An actuator raises a mower's deck by pushing on an 8 mm pin, which is held on one side by a lever on the lift shaft and on the other by this piece. Measured from the shaft's axis, along the lever and ahead of it, the pin sits at 60 and 0 mm, and a cross bar with 10 mm spigots, the only link back to the lever, at 76 and 9 mm. Of the actuator's 1,500 N stall force about 920 N land here; a cover's edge lies 89 mm from the shaft's axis, a wall stands 9 mm beyond the face next to the actuator and must also clear the pin's head, and 1,000 are needed a year for work outdoors.

Two holes and the steel round them are all that is needed, so this is a small laser-cut plate of S235. At 4 mm the pin presses with 920 / (8 × 4) = 29 MPa, and 5 mm remain to the wall for the pin's head.

The outline wraps two circles of radius 15, centred at 54/0 and 71/6. The second lies ahead of the lever's line because the cross bar does. The tip reaches 86 from the shaft's axis and swings past the cover with 3 to spare.

The pin's hole is 8.25, with at least 8.8 mm of steel round it. The spigot's hole is 10.2: close enough to centre the plate for welding, with 4 mm left at its thinnest edge. The plate can still turn on the round spigot, so an 8 mm pin stays through its pin hole and the lever's until it is welded. Between the holes stand 9 mm, through which the load passes to the cross bar. The pin's hole is masked when the welded lever is powder coated.

CAD program (CadQuery, mm):

```python
"""Lever cheek."""

import math
import cadquery as cq

PLATE = 4
TAB_PLAY = 0.2
PUSH_R = 60
CHEEK_R = 15
CHEEK_HEEL, LEVER_TIP = (54, 0), (71, 6)  # centres of the round ends; the second is the tip, which swings past the cover's edge
BRIDGE_AT = (76, 9)
BRIDGE_SPIGOT = 10
PIN_PLAY = 0.25

dx, dy = LEVER_TIP[0] - CHEEK_HEEL[0], LEVER_TIP[1] - CHEEK_HEEL[1]
middle = (CHEEK_HEEL[0] + dx / 2, CHEEK_HEEL[1] + dy / 2)

cheek = (
    cq.Workplane("XY")
    .pushPoints([middle])
    .slot2D(math.hypot(dx, dy) + 2 * CHEEK_R, 2 * CHEEK_R, math.degrees(math.atan2(dy, dx)))
    # For the actuator's pin and the bridge, the same in lever and cheek.
    .pushPoints([(PUSH_R, 0)])
    .circle((8 + PIN_PLAY) / 2)
    .pushPoints([BRIDGE_AT])
    .circle((BRIDGE_SPIGOT + TAB_PLAY) / 2)
    .extrude(PLATE)
)

result = cheek
```
